Between a crank and its rod's ball joint we need a spacer that holds the ball away from the crank's face. Measure everything from that face.

The ball's centre must stand 68 mm out. The ball is 28 mm wide with 22 mm end faces. Its housing is 45 mm in diameter and 14 mm wide, and can tilt 25° any way without touching anything. In the crank there is a seat 22 mm in diameter and 6 mm deep; the crank's tip is 44 mm wide. One M16 class 12.9 bolt, tightened to 200 N m, runs through ball and spacer into the crank.

The rod loads the ball with up to 3.5 kN across the bolt, reversing as the cabin moves. Dry room. Four per machine, 24 a year.

Half the ball is 14 mm, so the spacer is 54 mm long. The joint must never gape, or the bolt would take the reversing bending. At the foot the moment is 3.5 kN × 68 mm = 238 N m. The bolt clamps with roughly 62 kN, and a 44 mm foot stays closed up to about 435 N m. The foot therefore uses the full width of the crank's tip.

Above it the body narrows to 34 mm, then tapers to 24 mm at the ball. At 25° of tilt the housing passes the tip's plane about 13.4 mm from the axis. The 12 mm tip radius clears it; a straight 34 mm body would not.

A 5 mm spigot locates the piece, and the bore is 16.5 mm for the bolt. Everything is round about one axis, so it is turned from C45 bar and zinc plated.

The model, in FreeCAD:

```python
"""Stand off."""

import FreeCAD as App
import Part
from FreeCAD import Vector

CRANK_TIP_R = 22
STANDOFF_L = 54
STANDOFF_D = 34
STANDOFF_FOOT_D = 2 * CRANK_TIP_R
SPIGOT_D = 22
SPIGOT_L = 5
BALL_NECK = 22
STANDOFF = [(8.25, -SPIGOT_L), (SPIGOT_D / 2 - 0.5, -SPIGOT_L), (SPIGOT_D / 2 - 0.02, 0.5 - SPIGOT_L), (SPIGOT_D / 2 - 0.02, 0), (STANDOFF_FOOT_D / 2, 0), (STANDOFF_FOOT_D / 2, 6),
            (STANDOFF_D / 2, 14), (STANDOFF_D / 2, STANDOFF_L - 16), (BALL_NECK / 2 + 1, STANDOFF_L), (8.25, STANDOFF_L)]

points = [Vector(r, 0, z) for r, z in STANDOFF]
profile = Part.Face(Part.makePolygon(points + points[:1]))

result = profile.revolve(Vector(0, 0, 0), Vector(0, 0, 1), 360)
Part.show(result)
```
